- Closes the connector box at the back of a robot's base, and carries its sockets outside and a circuit board inside.
- Datum: centre of the opening, x to the left and y down, seen from outside.
- Opening 198 x 200 mm in a cast face that narrows from 240 mm at the foot to 231 at the top, 120 mm above the datum. A 2 mm rubber gasket lies between.
- Power socket at (-62, 0): body 34 x 84 mm passes through; four M4 fixing holes, 32 x 103 mm apart.
- Data socket at (-55, -82): M20 x 1.5 thread, 10 mm long.
- M6 earth stud at (-88, 84), reaching through to the inside.
- Board 100 x 130 mm, centred on (38, -25), holes 90 x 120 mm apart, 6 mm behind the lid.
- Plugs are pulled by hand. Dust and splashes, IP54.
- 300 a year.

One flat plate can do all of this, so I laser-cut it from S235, 230 x 232 mm. That covers the opening with a 16 mm rim all round and still fits the narrow top of the face.

The thickness is 4 mm for the threads: an M4 screw gets nearly six turns and the M20 socket more than two and a half. The M6 stud gets four, and a nut behind it can lock it. Thin sheet would need a nut behind every fitting.

Eight 5.5 mm holes, 107 mm apart round the edge, spread the pressure on the gasket. The power socket's window is 36 x 86 mm, a millimetre clear on each side. Four 4.2 mm holes take pressed-in standoffs, so the board is screwed on from the inside. Threads and standoff seats are finished in a jig after cutting, and the lid is painted. The threads and standoff seats are masked for this, and so is a 16 mm circle round the earth stud's hole on both faces: the lid sits on rubber, and needs bare metal there for its earth.

The model, in FreeCAD:

```python
"""Connector lid."""

import FreeCAD as App
import Part
from FreeCAD import Vector


def grid_of(xs, ys):
    return [(x, y) for x in xs for y in ys]


def both(size, middle=0):
    return middle - size, middle + size


LID_T, LID_SIZE, LID_CORNER = 4, (230, 232), 6
LID_SCREWS = grid_of(both(107), (-107, 0, 107)) + grid_of([0], both(107))
LID_SCREW_CLEARANCE = 5.5
POWER_SPOT = (-62, 0)
POWER_WINDOW = (36, 86)
DATA_SPOT = (-55, -82)
EARTH_SPOT = (-88, 84)
POWER_SCREWS = grid_of(both(16, POWER_SPOT[0]), both(51.5, POWER_SPOT[1]))  # size 16 B housing
BOARD_SPOT = (38, -25)
BOARD_HOLES = grid_of(both(45), both(60))


def rounded_plate(size, corner, start, end, spot=(0, 0)):
    """A plate centred on a spot, with its upright edges rounded."""
    plate = Part.makeBox(size[0], size[1], end - start,
                         Vector(spot[0] - size[0] / 2, spot[1] - size[1] / 2, start))
    upright = [e for e in plate.Edges if e.BoundBox.ZLength > (end - start) / 2]
    return plate.makeFillet(corner, upright)


def holes(points, diameter, start=-1, end=LID_T + 1):
    return [Part.makeCylinder(diameter / 2, end - start, Vector(x, y, start)) for x, y in points]


STANDOFF_SPOTS, STANDOFF_D = [(BOARD_SPOT[0] + x, BOARD_SPOT[1] + y) for x, y in BOARD_HOLES], 4.2

lid = rounded_plate(LID_SIZE, LID_CORNER, 0, LID_T)
cuts = [rounded_plate(POWER_WINDOW, 3, -1, LID_T + 1, POWER_SPOT)]
cuts += holes([DATA_SPOT], 20)
cuts += holes([EARTH_SPOT], 6)
cuts += holes(STANDOFF_SPOTS, STANDOFF_D)
cuts += holes(POWER_SCREWS, 4)
cuts += holes(LID_SCREWS, LID_SCREW_CLEARANCE)

result = lid.cut(Part.makeCompound(cuts))
Part.show(result)
```
